This piece passes a clamp's push into a gripper jaw while letting the jaw tilt 9° against the clamp's rod.

The jaw's tail is a fork. Two plastic bushes, with 12.1 mm bores once pressed in, sit in its cheeks; their inner faces are 25.4 mm apart and their outer faces 56 mm. Before the bushes are fitted, the piece must enter sideways through the 21 mm holes that hold them.

The rod ends in an M8 stud that crosses the piece at right angles, midway between the cheeks. Disc springs, 16 mm across, push on one side of the piece with 2,000 N. An M8 nut holds it from the other side. As the clamp closes, the stud slides about 1 mm through the piece.

It is a cleanroom tool, wiped with alcohol and not greased. Twenty lifts a year, one piece in each.

The piece is a short shaft with a thick middle. The middle is 20 mm across, the most that passes a 21 mm hole with comfort, and 25 mm wide to fit between the bushes. Journals of 12 mm bring the length to 56 mm, level with the bushes' outer faces.

Springs and nut need flat faces, so the middle is milled to 16 mm across two flats. These are 12 mm wide, and the 16 mm springs overhang them by 2 mm on each side. On the bare flat, nearly half of the end spring's rim would be without support, and it would bend unevenly under the 2,000 N. Disc springs need a hard seat all round, so a hardened stainless washer, 18 mm across, 2 mm thick and with an 8.4 mm hole, goes between springs and flat. The rod's designer is asked to add it and to set the springs' seat on the stud back by 2 mm, which leaves this piece's shape as it is. An 8.2 mm cross hole lets the stud slide.

Each bush takes 1,000 N. At the root of a journal that gives about 46 MPa, and beside the cross hole about 50 MPa. Stainless 303 carries this without hardening, turns easily and stands the alcohol. It is turned from both ends, then flats and hole are milled. The journals have 0.5 mm chamfers to enter the bushes.

The model, in FreeCAD:

```python
"""Rod trunnion."""

import math

import FreeCAD as App
import Part
from FreeCAD import Vector

FRAME_W = 56
JAW_PIN = 12
TRUNNION_D = 20
TRUNNION_FLAT = 8
TONGUE = 25
ROD_STEM = 8
LEAD_IN = 0.5

hole = ROD_STEM + 0.2

# Round trunnion with a flat on each side
r = TRUNNION_D / 2
x = math.sqrt(r**2 - TRUNNION_FLAT**2)
z = -TONGUE / 2
a = Vector(x, -TRUNNION_FLAT, z)
b = Vector(x, TRUNNION_FLAT, z)
c = Vector(-x, TRUNNION_FLAT, z)
d = Vector(-x, -TRUNNION_FLAT, z)
profile = Part.Wire([
    Part.Arc(a, Vector(r, 0, z), b).toShape(),
    Part.LineSegment(b, c).toShape(),
    Part.Arc(c, Vector(-r, 0, z), d).toShape(),
    Part.LineSegment(d, a).toShape(),
])
trunnion = Part.Face(profile).extrude(Vector(0, 0, TONGUE))

# Jaw pins, chamfered at both ends
pin = Part.makeCylinder(JAW_PIN / 2, FRAME_W, Vector(0, 0, -FRAME_W / 2))
rims = [e for e in pin.Edges if isinstance(e.Curve, Part.Circle)]
pin = pin.makeChamfer(LEAD_IN, rims)

# Cross hole for the rod stem
bore = Part.makeCylinder(hole / 2, 2 * TRUNNION_D, Vector(0, -TRUNNION_D, 0), Vector(0, 1, 0))

result = trunnion.fuse(pin).removeSplitter().cut(bore)
Part.show(result)
```
